The rotor core of an eight-pole servo motor is a stack of 120 sheets, 60 mm long. Design the sheet; 2.4 million are needed a year.
- Magnets: two rows of eight on the outside, each row 30 mm of the stack. Their inner faces suit a 50 mm cylinder, with 1.6 between neighbours. Their edges are 1.3 thick.
- The second row must be turned 7.5° from the first.
- Shaft: 30 r6 seat, with one straight 6 mm key along both rows, standing 2.5 proud. The core is carried to the shaft as two packs.
- Flux: 0.79 mWb a pole over the full length.
- Torque 12 N m peak; 3500 rpm.
- One sheet shape only, for cost.

Electrical steel M400-50A, 0.5 thick, is blanked with bore, keyway and rim in one stroke of a compound die, so these run true to each other. The bore is punched small and reamed to 30 H7 once a pack is welded.

Eight ribs, 1.5 wide and 0.8 high, part the magnets and stay below their edges. They leave 0.05 at each side for adhesive. The crests of four also take the weld seams, clear of the magnets' seats.

One shape has to give both rows. The ribs stand 3.75° off the keyway, so a pack turned over on the same key moves them by 7.5°.

The keyway is 6.1 wide and 2.8 deep, 0.3 clear over the key. Below it 7.2 mm of iron remain. Half a pole's flux there gives 0.395 mWb / (7.2 x 60 mm²) = 0.9 T, well short of saturation.

The part in build123d (millimetres):

```python
"""Rotor lamination."""

from build123d import *

SHEET_T = 0.5
POLES, CORE_D, CORE_BORE, STAGGER = 8, 50, 30, 7.5
POLE_RIB_W, POLE_RIB_H = 1.5, 0.8
CORE_KEYWAY_DEPTH = 2.8
CORE_KEYWAY_PLAY = 0.1
CORE_KEYWAY_R = 0.25
KEY_W = 6


def rotor_sheet_outline(bore=CORE_BORE):
    """The ribs stand half the stagger off the keyway, so that a pack that is turned over gives the second row."""
    with BuildSketch() as sheet:
        Circle(CORE_D / 2)
        with PolarLocations(CORE_D / 2, POLES, STAGGER / 2):
            RectangleRounded(2 * POLE_RIB_H, POLE_RIB_W, 0.3)
        Circle(bore / 2, mode=Mode.SUBTRACT)
        with Locations((0, -CORE_BORE / 2)):
            RectangleRounded(KEY_W + CORE_KEYWAY_PLAY, 2 * CORE_KEYWAY_DEPTH, CORE_KEYWAY_R, mode=Mode.SUBTRACT)
    return sheet.sketch


with BuildPart() as sheet:
    extrude(rotor_sheet_outline(), SHEET_T, dir=(0, 0, 1))

result = sheet.part
```
